The turning outer shell of a drone motor carries the magnets and the propeller. Heights are from the motor's mounting face.

- Magnet ring: 100 mm outside, from 11.5 to 27.5, bonded in.
- Fixed rim below: 104 mm across, top at 10. The windings reach up to 30, out to 43 mm radius.
- Shaft: 12 mm with a 12.04 mm press seat and a 14 mm head. A collar, 16 mm across, bears on the shell from below at 34.
- Propeller seat at 44: four M3 at x 5, y 8.66 and mirrored; screws enter 6.8 mm.
- Peak torque 4.5 N m, lift 120 N, 4,000 rpm.
- Rain falls on it from above.
- Runs with little vibration.

We need 1,200 a year.

At 4,000 rpm the magnet seat and shaft bore have to be concentric, so both are turned in one chucking from 6061. The magnet seat is 100.05 mm, which leaves a thin film for the bond, and a shoulder at 27.5 mm sets the ring's height. The outside is 104 mm, flush with the rim below, and the lower edge stops at 10.8 mm, 0.8 mm clear of it.

The top is a closed 2 mm web, so rain runs off instead of falling on the windings. It leaves 4 mm above them. Cooling must then come from below.

A 30 mm boss rises from the web to the propeller's seat at 44 mm. Magnet torque passes through web and boss straight into the propeller, and the shaft carries only lift and side loads. The four M3 threads run 10 mm deep, right through, with 2.5 mm of metal towards the bore. The underside of the web leaves room for balancing putty.

The model, in build123d:

```python
"""Motor bell. A closed cup: the magnet ring is bonded against a shoulder, and the propeller sits on the boss. With ring and shaft it is balanced to G2.5, by epoxy putty under its ceiling and between the magnets."""

import math
from collections import namedtuple
from build123d import *

def sin(angle):
    return math.sin(math.radians(angle))


def cos(angle):
    return math.cos(math.radians(angle))


def polar(radius, angle):
    return radius * cos(angle), radius * sin(angle)


LOW = (Align.CENTER, Align.CENTER, Align.MIN)
DOWN = (0, 0, -1)
SMA_D = 6.35  # 1/4-36 UNS
PITCH = {3: 0.5, 4: 0.7, 5: 0.8, 6: 1, SMA_D: 0.706, 10: 1.5, 16: 1}
LEAD_IN = 0.5
Bore = namedtuple("Bore", "at along d depth thread", defaults=[0])  # with a thread, d is its size and thread its length
MOTOR_D = 104
MOTOR_H = 36
RIM_H = 10
BELL_GAP = 0.8
BELL_WEB = 2
STATOR_Z = 12
STATOR_H = 15
RING_D = 100
SHAFT_D = 12
SEAT_D = 30
SEAT_Z = 44
PROP_SCREWS = [polar(10, angle) for angle in (60, 120, 240, 300)]  # four M3 on a 20 circle


def sink(bores):
    """Holes in the part that is being built. A thread stands at its major diameter, the tapping hole runs on."""
    for at, along, d, depth, thread in bores:
        with Locations(Plane(at, z_dir=along)):
            Cylinder(d / 2, thread or depth, align=LOW, mode=Mode.SUBTRACT)
            if 0 < thread < depth:
                Cylinder((d - PITCH[d]) / 2, depth, align=LOW, mode=Mode.SUBTRACT)


def lead_in(at, along, d):
    """The chamfer at the mouth of a bore."""
    with Locations(Plane(at, z_dir=along)):
        Cone(d / 2 + LEAD_IN, d / 2 - LEAD_IN, 2 * LEAD_IN, align=LOW, mode=Mode.SUBTRACT)


def turned(profile):
    """A body of revolution about z, from (radius, z) corners."""
    with BuildPart() as body:
        with BuildSketch(Plane.XZ):
            Polygon(*profile, align=None)
        revolve(axis=Axis.Z)
    return body.part


BELL_TAPS = [Bore((x, y, SEAT_Z), DOWN, 3, SEAT_Z - MOTOR_H + BELL_WEB, SEAT_Z - MOTOR_H + BELL_WEB) for x, y in PROP_SCREWS]
BELL_Z, RING_SEAT, RING_TOP, BELL_ROOM, BELL_EDGE = RIM_H + BELL_GAP, RING_D + 0.05, STATOR_Z + STATOR_H + 0.5, 97, 1

rim, seat, ceiling = MOTOR_D / 2, RING_SEAT / 2, MOTOR_H - BELL_WEB
with BuildPart() as bell:
    add(turned([(SHAFT_D / 2, ceiling), (BELL_ROOM / 2, ceiling), (BELL_ROOM / 2, RING_TOP), (seat, RING_TOP), (seat, BELL_Z + LEAD_IN), (seat + LEAD_IN, BELL_Z), (rim, BELL_Z),
                (rim, MOTOR_H - BELL_EDGE), (rim - BELL_EDGE, MOTOR_H), (SEAT_D / 2, MOTOR_H), (SEAT_D / 2, SEAT_Z), (SHAFT_D / 2, SEAT_Z)]))
    lead_in((0, 0, SEAT_Z), DOWN, SHAFT_D)
    sink(BELL_TAPS)

result = bell.part
```
